- Fixed pin on which a light gear turns at 1 rpm, on the face of a wall clock.
- Datum: the face of the 9 mm MDF dial. The pin goes in from the front, and nothing may stick out of the dial's back.
- Dial hole: 2.9 mm.
- A steel washer lies on the dial: 3.2 mm bore, 7 mm outside, 0.5 mm thick.
- The gear on top of it has a 4.2 mm bore, is 7 mm long and ends in a boss 8.5 mm across. It needs 0.2 to 0.5 mm of end float, however hard the pin is pressed in.
- A clock hand passes 15.2 mm above the dial. Keep 3 mm clear of it.
- Load: less than 0.2 N across the pin, from the gear's weight and its teeth.
- The head is seen.
- Four per clock, 80,000 a year.

End float must not depend on the press, so the pin has a shoulder that stops on the washer. Above it the journal is 7.4 mm long for a 7 mm gear, which always leaves 0.4 mm.

The journal is 4 mm in diameter. That gives 0.2 mm of play in the gear and a ledge of 0.4 mm all round on the washer's 3.2 mm bore. The head, 5.5 mm across, overlaps the gear's bore by 0.65 mm a side. It is 3.5 mm high with a rounded edge, and its top is 11.4 mm above the dial, 3.8 mm below the hand.

The shank is 3 mm in a 2.9 mm hole. It is 9 mm long, less the washer, so it ends 0.5 mm inside the board. A 0.4 mm chamfer starts it in the hole.

Each diameter steps up toward the head with no undercut, so the pin can be cold headed from brass wire. That wastes almost no metal, and brass needs no paint.

CAD program (FreeCAD, mm):

```python
"""Long axle."""

import FreeCAD as App
import Part
from FreeCAD import Vector

HUB_L = 2
FLOAT = 0.4
HIGH_SEAT = 5
HEAD_D = 5.5
HIGH_HEAD = 3.5
HEAD_EDGE = 0.8
JOURNAL, SHANK_D, SHANK_L, SHANK_TIP = 4, 3, 9, 0.4
LONG_AXLE = HUB_L + HIGH_SEAT + FLOAT, HIGH_HEAD


def edges_at(shape, z):
    """Edges that lie at height z."""
    return [e for e in shape.Edges if all(abs(v.Z - z) < 1e-5 for v in e.Vertexes)]


def axle(journal, head):
    """Head, journal and shank; the shoulder at z = 0 stops on the thrust washer, so the gear isn't pinched."""
    body = Part.makeCylinder(JOURNAL / 2, journal)
    body = body.multiFuse([
        Part.makeCylinder(HEAD_D / 2, head, Vector(0, 0, journal)),
        Part.makeCylinder(SHANK_D / 2, SHANK_L, Vector(0, 0, -SHANK_L)),
    ]).removeSplitter()
    body = body.makeFillet(HEAD_EDGE, edges_at(body, journal + head))
    return body.makeChamfer(SHANK_TIP, edges_at(body, -SHANK_L))


result = axle(*LONG_AXLE)
Part.show(result)
```
